Two beams carry the central joint of a tilting seat between the end walls of its box. Design one that serves both sides; 2,000 a year.

Datum: x from the centre plane, y from the front face, z from the underside. The walls' inner faces are at y 2 and 251, with M6 screws coming through at x 19, z 72 and 94. The joint's 8 mm plate has its outer face at x 29 and takes M6 screws at y 90 and 146, z 73 and 93. It presses down with 2,800 N at y 118.

Gear drives begin at x 35, and their mounting plate on the front wall at x 34. From y 18 to 110 the drives are round, 81 mm across about x 76, z 82; behind y 112 they keep beyond x 46. A cable grommet in the front wall reaches x 10 at z 68, and the box's roof is at z 108.

The beam also cools a 50 W braking resistor on its inner face at y 209, with M3 holes 39.7 mm apart lengthwise and 21.4 in height, on a diagonal. A thermal cut-out sits behind it, with M3 holes 24 mm apart in height.

There are only 6 mm between the joint's plate and the drives, so the beam must be thin and tall. I use 3 mm S235 on edge, 42 mm high, laser-cut with both ends folded inward. The joint's screws need button heads: 3.3 mm high, they end at x 35.3, where the drives' round cases have drawn back to x 36.

The beam as a whole bends most at the joint's rear screws. The rear wall carries 1,304 N, 105 mm away, which gives 137 N m. With two 6.6 mm holes the section modulus is 687 mm³, so the stress is 199 MPa, below the 235 at which the steel yields.

The end flanges are 21.6 mm wide. They hold pressed-in M6 nuts for the wall screws and end at x 10.4, 0.4 mm clear of the grommet. This puts the nuts' centres 8.6 mm from the edge, about what such nuts ask for; a 20 mm flange would leave 7. Towards the bend the nuts' 8.7 mm holes leave only 2.65 mm of flat steel, and folding would pull them out of round. So they are laser-cut at 7 mm and bored to size after folding, before the nuts are pressed in. A 30 × 18 mm slot is cut near the front, where bending is lower. The front wall's 1,496 N passes the slot as shear, 748 N in each of the strips above and below it. At 10 mm from the slot's middle, where a strip is 12.9 mm high, this bends it with 7.5 N m, which gives 89 MPa; the bending of the whole beam adds 56. That makes 145 MPa, less than at the rear screws. A slot 50 mm long would bring it to 238 MPa, just over yield.

Resistor and cut-out screw into M3 threads in the web. The seat under the resistor is left bare of powder coat, so heat passes into the steel. The hole pattern lets the same piece serve the other side upside down.

The part in CadQuery (millimetres):

```python
"""Keel: the beam, as it sits on the right side. x and y are the brief's; z counts from the beam's mid-height, 83 above the underside."""

import cadquery as cq

SIDES = (-1, 1)
WALL_T = 2
FRAME_T = 3
HEAVY_T = 8
CLEAR = {3: 3.4, 4: 4.5, 5: 5.5, 6: 6.6, 8: 9, 10: 10.5, 12: 12.5}  # clearance holes
CLINCH_HOLE = {3: 4.2, 4: 5.4, 5: 6.4, 6: 8.7, 8: 10.5}  # self-clinching nuts
BOX_L = 253
PIVOT_Y = 118
CHEEK_X = 21
CHEEK_SCREWS = (56, 20)
KEEL_H, KEEL_FLANGE, KEEL_SCREWS = 42, 21.6, (19, 22)  # the flange's edge lies 8.6 from the nuts' centres
KEEL_X = CHEEK_X + HEAVY_T + FRAME_T
KEEL_WINDOW = (30, 18)
KEEL_WINDOW_Y = 44
RESISTOR_HOLES = (39.7, 21.4)
RESISTOR_Y = 209
CUTOUT_HOLES = 24

RESISTOR_EAR_AT = [(RESISTOR_Y + s * RESISTOR_HOLES[0] / 2, -s * RESISTOR_HOLES[1] / 2) for s in SIDES]
CUTOUT_EAR_AT = [(RESISTOR_Y, s * CUTOUT_HOLES / 2) for s in SIDES]

tip, front, rear = KEEL_X - KEEL_FLANGE, WALL_T, BOX_L - WALL_T
keel = (
    cq.Workplane("XY")
    .polyline([
        (tip, front),
        (KEEL_X, front),
        (KEEL_X, rear),
        (tip, rear),
        (tip, rear - FRAME_T),
        (KEEL_X - FRAME_T, rear - FRAME_T),
        (KEEL_X - FRAME_T, front + FRAME_T),
        (tip, front + FRAME_T),
    ])
    .close()
    .extrude(KEEL_H / 2, both=True)
)
# the inside radius of each bend is the sheet's thickness
keel = keel.edges("|Z").edges(">>X[-2]").fillet(FRAME_T)
keel = keel.edges("|Z").edges(">X").fillet(2 * FRAME_T)

web = cq.Workplane("YZ", origin=(KEEL_X, 0, 0))
window = web.pushPoints([(KEEL_WINDOW_Y, 0)]).slot2D(*KEEL_WINDOW).extrude(-FRAME_T)
ear_holes = web.pushPoints(RESISTOR_EAR_AT + CUTOUT_EAR_AT).circle(3 / 2).extrude(-FRAME_T)
cheek_holes = (
    web.center(PIVOT_Y, 0)
    .rarray(*CHEEK_SCREWS, 2, 2)
    .circle(CLEAR[6] / 2)
    .extrude(-FRAME_T)
)
keel = keel.cut(window).cut(ear_holes).cut(cheek_holes)

# through both flanges; cut at 7, bored to size after folding
nut_holes = (
    cq.Workplane("XZ")
    .pushPoints([(KEEL_SCREWS[0], s * KEEL_SCREWS[1] / 2) for s in SIDES])
    .circle(CLINCH_HOLE[6] / 2)
    .extrude(-BOX_L)
)
keel = keel.cut(nut_holes)

result = keel
```
